Staff work a vacuum breaker through a hatch while its door stays locked. Design the cover over the drive's front.

Datum: middle of the case, soles of its feet, front plane; x right, z up, in mm.

- Case: 570 wide, 485 high; foot bends reach z 15. M5 threads in both sides, 16 back, z 45 and 450.
- Buttons: 22 across with 25 flanges behind, x -58 and 62, z 219. Indicators to be seen below them, z 170.
- Counter: cut-out 26 x 14, x -58, z 120.
- Charging socket: 18 mm tube, x -85, pivot 71 back, z 135. The cover must stop it at 25° below and 5° above horizontal, against about 575 N.
- Interlock bar, fitted earlier: its nose leaves the left side 10.5 to 15.5 back, z 197 to 205.5. The shoulder above it, up to z 214, ends flush with the side.
- A sheet collar, 332 x 340, joins the front at x 11, z 221.
- A clear pane, 152 x 32 x 1, is glued behind the front over the indicators, x 2, z 170.

Indoors, 400 yearly.

The cover keeps hands off the springs and lets through only what the operator needs. It is 2 mm DC01, laser-cut and folded into a channel. Two legs, 28 mm deep, lap the sides of the case and take the screws, so no screw lies in the front. It is 470 mm high and starts 15 mm up, above the bends of the feet.

The 22.5 mm holes let the buttons out but hold back their 25 mm flanges. Below them, 18 mm holes show the indicators; the pane glued behind closes them to fingers.

The charging socket moves in a slot 20 mm wide, 1 mm clear on each side of the tube. It is 59.5 mm high, and its ends meet the tube at the two required angles, so no separate stops are needed.

Beside the tube about 40 mm of the slot's height stays open. A bare slot would let a finger in, and the closing cam turns 11 mm to the right of the slot and 13 mm behind the sheet. A sleeve of 1 mm sheet is therefore welded on behind it: 20 mm wide inside and 46 mm deep, so that it ends 2.5 mm before the tube's 45 mm hub. It tapers with the tube's swing from 60 mm high to 35 mm, 1 mm clear of the tube above and below, so the slot's ends still do the stopping. The widest gap between sleeve and hub is 11.3 mm, too small for a 12 mm test finger. The counter's cut-out is only 3 mm from the sleeve's right wall, so the weld runs along the other three. The sleeve's narrow end reaches only 23 mm below the pivot, but the tip of the lowered tube hangs 36 mm below. The cover must therefore go on and off with the closing spring discharged and the tube held level.

The interlock bar is already in place when the cover goes on. Its notch in the left leg is therefore open to the rear, and the cover slides on from the front. A channel 570 mm wide inside, just like the case, would have no room to do so, and the coating takes a little more. It is therefore folded 571 mm wide inside; the screws then draw the legs in.

The collar and the sleeve are welded on before powder coating, so that their seams are covered too.

The part in FreeCAD (millimetres):

```python
"""Fascia.

Origin: the middle of its front face, 250 above the soles of the feet and 2 before the case's front plane; x right, y up, z out of the front.
The places below count in the whole switchgear, y to the rear and z up; the brief's datum stands there at x 525, y 24, z 715.
"""

import math
import FreeCAD as App
import Part
from FreeCAD import Vector

SHEET = 2
FRAME_TOP = 2180
MEMBER = 60
SIDE_RAIL_Z = (0, 625, 1638, FRAME_TOP - MEMBER)  # lower edges
DEVICE_HOLE = 22.5  # 22 mm hole, IEC 60947-5-1
BEAM_HIGH = 90
BEAM_Z = SIDE_RAIL_Z[1]
BREAKER_Z = BEAM_Z + BEAM_HIGH
CASE_X = (245, 805)
CASE_SIDE = 5
CASE_Y = (24, 215, 420)
CASE_TOP = 1200
TRIP_X = 467
CLOSE_X = 587
BUTTON_Z = 934
FLAG_Z = 885
COUNTER_Z = 835
FASCIA_SCREWS = [(40, 760), (40, 1165)]
CAM_SHAFT = (95, 850)
HAND_X, HAND_ANGLE, HAND_SWING, HAND_SOCKET, HAND_REACH = 440, 205, 30, (18, 3), 85  # charging by hand, 7 strokes; socket: diameter, wall
BLOCK_Y = (34.5, 39.5)
BLOCK_Z = (912, 920.5, 929)
SLIDE_PLAY = 0.5  # on each side of the case, so that the coated cover slides on
SLEEVE_PLAY, SLEEVE_WALL, SLEEVE_DEEP = 1, 1, 46  # keeps fingers from the closing cam; ends 2.5 before the charging socket's hub


def polar(centre, radius, angle):
    return centre[0] + radius * math.cos(math.radians(angle)), centre[1] + radius * math.sin(math.radians(angle))


def less(point, origin):
    return point[0] - origin[0], point[1] - origin[1]


def centre_of(field):
    return (field[0] + field[1]) / 2, (field[2] + field[3]) / 2


def size_of(field):
    return field[1] - field[0], field[3] - field[2]


THROUGH = 2500


def block(x0, x1, y0, y1, z0, z1):
    return Part.makeBox(x1 - x0, y1 - y0, z1 - z0, Vector(x0, y0, z0))


def holes(d, at, along="z"):
    """Cylinders along an axis; at holds the other two coordinates of each, in the order x, y, z."""
    if along == "x":
        return [Part.makeCylinder(d / 2, 2 * THROUGH, Vector(-THROUGH, u, v), Vector(1, 0, 0)) for u, v in at]
    return [Part.makeCylinder(d / 2, 2 * THROUGH, Vector(u, v, -THROUGH)) for u, v in at]


def window(wide, high, at, radius=0):
    """A rectangular opening through the front sheet, centred on at."""
    x, y = at
    box = block(x - wide / 2, x + wide / 2, y - high / 2, y + high / 2, -SHEET, 0)
    if radius:
        corners = [e for e in box.Edges if abs(e.CenterOfMass.z + SHEET / 2) < 1e-6]
        box = box.makeFillet(radius, corners)
    return box


def bar(wide, long, low, top, radius):
    """A bar along y, centred, with its two long upper edges rounded."""
    box = block(-wide / 2, wide / 2, -long / 2, long / 2, low, top)
    edges = [e for e in box.Edges if abs(e.CenterOfMass.z - top) < 1e-6 and abs(e.CenterOfMass.y) < 1e-6]
    return box.makeFillet(radius, edges)


def channel(wide, legs, thick, long):
    """A folded channel along y: its back lies under z = 0, with an inside radius of one thickness."""
    outside = bar(wide, long, -legs, 0, 2 * thick)
    inside = bar(wide - 2 * thick, long + 2, -legs - 1, -thick, thick)
    return outside.cut(inside)


FASCIA = (CASE_X[0] - CASE_SIDE - SLIDE_PLAY - SHEET, CASE_X[1] + CASE_SIDE + SLIDE_PLAY + SHEET, BREAKER_Z + 3 * CASE_SIDE, CASE_TOP)


def hand_slot():
    """The field of the fascia that the charging socket swings in; its ends are the stops."""
    reach, radius = CAM_SHAFT[0] - CASE_Y[0] + SHEET, HAND_SOCKET[0] / 2
    lip = polar(polar(CAM_SHAFT, HAND_REACH, HAND_ANGLE), radius, HAND_ANGLE + 90)
    rise = math.radians(180 - HAND_ANGLE + HAND_SWING)
    return HAND_X - radius - 1, HAND_X + radius + 1, lip[1], CAM_SHAFT[1] + (reach * math.sin(rise) + radius) / math.cos(rise)


def on(*spots):
    return [less(spot, centre_of(FASCIA)) for spot in spots]


def swing_room(play, start, end):
    """The room that the charging socket swings in, with play all round, between two depths behind the front face."""
    half = HAND_SOCKET[0] / 2 + play
    lowered, raised = [math.radians(180 - HAND_ANGLE + turn) for turn in (0, HAND_SWING)]
    corners = []
    for depth, side, angle in ((start, -1, lowered), (end, -1, lowered), (end, 1, raised), (start, 1, raised)):
        reach = CAM_SHAFT[0] - CASE_Y[0] + SHEET - depth
        x, y = on((HAND_X - half, CAM_SHAFT[1] + (reach * math.sin(angle) + side * half) / math.cos(angle)))[0]
        corners.append(Vector(x, y, -depth))
    return Part.Face(Part.makePolygon(corners + corners[:1])).extrude(Vector(2 * half, 0, 0))


wide, high = size_of(FASCIA)
middle = centre_of(FASCIA)[1]

part = channel(wide, 28, SHEET, high)
cuts = holes(DEVICE_HOLE, on((TRIP_X, BUTTON_Z), (CLOSE_X, BUTTON_Z)))
cuts += holes(5.5, [(z - middle, CASE_Y[0] - SHEET - y) for y, z in FASCIA_SCREWS], "x")
cuts.append(block(-wide / 2, SHEET - wide / 2, BLOCK_Z[0] - 1 - middle, BLOCK_Z[1] + 1 - middle, -28, CASE_Y[0] - SHEET + 1 - BLOCK_Y[0]))  # for the interlock bar's nose
cuts += holes(18, on((TRIP_X, FLAG_Z), (CLOSE_X, FLAG_Z)))  # sight holes for the cam and the position flag
cuts.append(window(26, 14, on((TRIP_X, COUNTER_Z))[0]))
cuts.append(window(*size_of(hand_slot()), on(centre_of(hand_slot()))[0], 3))
for tool in cuts:
    part = part.cut(tool)

sleeve = swing_room(SLEEVE_PLAY + SLEEVE_WALL, SHEET, SHEET + SLEEVE_DEEP)
sleeve = sleeve.cut(swing_room(SLEEVE_PLAY, SHEET - 1, SHEET + SLEEVE_DEEP + 1))
part = part.fuse(sleeve)  # welded on behind the slot

result = part
Part.show(result)
```
